Design the piece that carries one trunnion of a universal joint's cross in the ear of its yoke. All distances run outward from the cross's centre.

- The ear has a 22 mm bore. Its inner face is at 26.5 mm and its machined outer face at 37 mm. Its end is rounded to 20 mm radius about the bore.
- Three M4 threads lie on a 30 mm circle in the outer face.
- The trunnion is 12 mm thick and ends at 25.5 mm.
- It runs in a closed drawn-cup needle bearing, 16 × 10 mm, with a 16 × 3 mm lip seal on the inner side. The cup needs a seat of 15.977 to 15.995 mm.
- A thrust washer on the cross has its face at 14.0 mm; 0.03 mm of play is wanted. A shim under the washer, 0.5 mm thick as drawn, is chosen to give it.
- Peak loads are 2.55 kN across the trunnion and 3.4 kN outward.
- The joint is greased. 1,200 pieces a year.

The bearing has to sit close to the cross, inward of the ear, so the cap becomes a flanged sleeve that reaches through the bore. It is turned from C45, with the sleeve and the bearing seat cut in one chucking so that they run true to each other.

The sleeve is 22.97 mm long, from the ear's face to 0.03 mm short of the washer. It stands 12.5 mm out of the ear. The bearing's middle is 4.1 mm beyond the ear, which bends the sleeve with 10.5 N m. With a 22 mm outside and a 16 mm bore that is only 14 MPa.

The pocket is 13.4 mm deep: bearing, seal and 0.2 mm at each side of the seal. Its end is closed, so grease has to leave past the seal.

The flange is 38 mm across, inside the ear's 40 mm, and 4 mm thick. Its three 4.5 mm holes take screws that each hold 1.1 kN of the outward thrust.

The model, in FreeCAD:

```python
"""Bearing cap. z = 0 is the ear's outer face, 37 mm from the cross's centre, and z runs outward."""

import math
import FreeCAD as App
import Part
from FreeCAD import Vector

LEAD_IN = 0.5  # chamfer of bores, spigots and shaft ends
CLEARANCE = {3: 3.2, 4: 4.5, 5: 5.5, 6: 6.6, 8: 9}
EAR_OUT = 37
EAR_BORE, CAP_D, CAP_T, CAP_PCD = 22, 38, 4, 30
CROSS_SHOULDER = 12
NEEDLE_OD = 16
NEEDLE_L = 10
NEEDLE_PRESS = 0.015
CAP_SEAL_L, CAP_SEAL_SUNK = 3, 0.2  # a lip seal 12 x 16 x 3 before each bearing
WASHER_T = 1.5
END_PLAY = 0.03
CAP_PLAY = 0.03
SHIM = (13, 19, 0.5)  # DIN 988; its thickness is chosen to give the end play
CAP_SLEEVE = EAR_OUT - CROSS_SHOULDER - SHIM[2] - WASHER_T - END_PLAY
CAP_FLOOR = CAP_SLEEVE - CAP_SEAL_L - NEEDLE_L - 2 * CAP_SEAL_SUNK


def broken(section):
    """A closed outline of (diameter, z); a third number breaks that corner at 45 degrees."""
    points = []
    for before, here, after in zip(section[-1:] + section, section, section[1:] + section[:1]):
        for other in (before, after) if len(here) > 2 else (here,):
            across, along = other[0] - here[0], other[1] - here[1]
            share = here[2] / math.hypot(across / 2, along) if other is not here else 0
            points.append((here[0] + across * share, here[1] + along * share))
    return points


def half_section(section):
    """The face that is revolved about z into a turned piece."""
    points = [Vector(d / 2, 0, z) for d, z in broken(section)]
    return Part.Face(Part.makePolygon(points + points[:1]))


def drill(shape, d, depth, places):
    """A hole down from each of the places."""
    return shape.cut([Part.makeCylinder(d / 2, depth, p - Vector(0, 0, depth)) for p in places])


def circle_of(diameter, count, start=0.0):
    turns = [math.radians(start + 360 * k / count) for k in range(count)]
    return [(diameter / 2 * math.cos(t), diameter / 2 * math.sin(t)) for t in turns]


CAP_SCREWS = circle_of(CAP_PCD, 3, 90)
CAP_SECTION = [(NEEDLE_OD - NEEDLE_PRESS, -CAP_SLEEVE, LEAD_IN), (EAR_BORE - CAP_PLAY, -CAP_SLEEVE, LEAD_IN), (EAR_BORE - CAP_PLAY, 0), (CAP_D, 0, 0.3), (CAP_D, CAP_T, LEAD_IN),
               (0, CAP_T), (0, -CAP_FLOOR), (NEEDLE_OD - NEEDLE_PRESS, -CAP_FLOOR)]

cap = half_section(CAP_SECTION).revolve(Vector(0, 0, 0), Vector(0, 0, 1), 360)
cap = drill(cap, CLEARANCE[4], CAP_T, [Vector(x, y, CAP_T) for x, y in CAP_SCREWS])

result = cap
Part.show(result)
```
